Please design the link between shoulder and elbow of a hand-posed toy figure. The same piece should serve left and right, 400,000 a year.

Shoulder: a soft cup in the body grips an 8.5 mm ball. Outside the cup, a metal lip of 7.75 mm opens as a cone; a stem of up to 4.8 mm can tilt 30° from straight sideways before it touches, and can twist without limit. Even so, the forearm must be able to point at least 70° below sideways with the elbow straight.

Elbow: its centre lies 17 mm from the shoulder's. The forearm has a socket for a 6.5 mm ball, entered through a springy 6 mm mouth, and bends 70°. A 4.5 mm neck clears it.

The hand's load point is 32 mm beyond the elbow and carries 0.5 N. Children will also force the arm against its stops, so make it as strong as the room allows. It moves dry against soft and hard plastics.

Tilt alone gives 30°, so the link itself must supply the rest. I bend its stem by 50° on a 5 mm radius; with the shoulder's tilt the forearm reaches 80° below sideways. Twisting the ball aims the bend, so one shape serves both arms.

Acetal slides dry and is tough, and the piece is injection moulded, parted in the plane of the bend.

The stem takes the full 4.8 mm and is solid where the lip bends it: the pin that cores the shoulder's ball stops 1.2 mm past its middle. In use the stem sees 0.5 × 49 / 10.9 = 2.2 MPa. Forced at its stop, it yields at about 16 N on the hand, which the mouth's size sets.

A second pin, 1.8 mm across, cores the elbow's ball, neck and sleeve and ends in the bend. It lies on the 4.5 mm neck's middle line, where it costs only 3% of the bending strength. The sleeve, up to 6.9 mm across, is a collar above the elbow. The shoulder's ball has a flat at its back for pin and gate.

The part in CadQuery (millimetres):

```python
"""Upper arm."""

import math
import cadquery as cq

RIB_DRAFT = 0.7
BALL_D = 8.5
BALL_FLAT, CORE_PIN_D, ELBOW_PIN_D, SHOULDER_CORE_PAST = 0.8, 2.1, 1.8, 1.2  # every ball is cored from its back
ARM_D, ARM_STEM, ARM_BEND, ARM_BEND_R, ARM_REACH = 4.8, 5.5, 50, 5, 8.4
ARM_SLEEVE = [(3, 8.2), (3.35, 7.7), (3.45, 7.1), (3.3, 6.4), (3.1, 6), (3.3, 5.3), (3.25, 4.8), (2.25, 3.8)]  # r, distance from the elbow
ELBOW_BALL_D = 6.5
ELBOW_NECK_D = 4.5


def slope(degrees):
    return math.tan(math.radians(degrees))


def peg(start, end, d, draft=RIB_DRAFT):
    """A round boss or hole, d across at its start, that grows by the draft toward its end."""
    way = cq.Vector(end) - cq.Vector(start)
    return cq.Workplane(
        obj=cq.Solid.makeCone(d / 2, d / 2 + way.Length * slope(draft), way.Length, cq.Vector(start), way)
    )


# about the shoulder ball; the arm's own z runs toward the elbow
STEM = cq.Plane(
    origin=(0, 0, 0),
    xDir=(0, 1, 0),
    normal=(-math.sin(math.radians(ARM_BEND)), 0, math.cos(math.radians(ARM_BEND))),
)
BEND_CENTRE = STEM.toWorldCoords((0, -ARM_BEND_R, ARM_STEM))
ELBOW = BEND_CENTRE + cq.Vector(-ARM_BEND_R, 0, ARM_REACH)
ELBOW_CORE = peg(
    (0, 0, ELBOW_BALL_D / 2), (0, 0, -ARM_REACH - ARM_BEND_R * slope(ARM_BEND / 2)), ELBOW_PIN_D, -RIB_DRAFT
).translate(ELBOW)
SHOULDER_CORE = peg((BALL_D / 2, 0, 0), (-SHOULDER_CORE_PAST, 0, 0), CORE_PIN_D, -RIB_DRAFT)

ball = cq.Workplane("XY").sphere(BALL_D / 2).rotate((0, 0, 0), (0, 0, 1), 90)
stem = cq.Workplane(STEM).circle(ARM_D / 2).extrude(ARM_STEM)
bend = (
    cq.Workplane(STEM)
    .workplane(offset=ARM_STEM)
    .circle(ARM_D / 2)
    .revolve(ARM_BEND, (0, -ARM_BEND_R), (1, -ARM_BEND_R))
)
outline = [(0, ARM_REACH), (ARM_D / 2, ARM_REACH), *ARM_SLEEVE, (ELBOW_NECK_D / 2, 0), (0, 0)]
sleeve = (
    cq.Workplane("YZ")
    .polyline([(r, -z) for r, z in outline])
    .close()
    .revolve(360, (0, 0), (0, 1))
    .translate(ELBOW)
)
elbow_ball = cq.Workplane("XY").sphere(ELBOW_BALL_D / 2).rotate((0, 0, 0), (0, 0, 1), 90).translate(ELBOW)
flat = cq.Workplane("YZ").workplane(offset=BALL_D / 2 - BALL_FLAT).rect(2 * BALL_D, 2 * BALL_D).extrude(BALL_D)

result = (
    ball.union(stem)
    .union(bend)
    .union(sleeve)
    .union(elbow_ball)
    .cut(flat)
    .cut(SHOULDER_CORE)
    .cut(ELBOW_CORE)
)
```
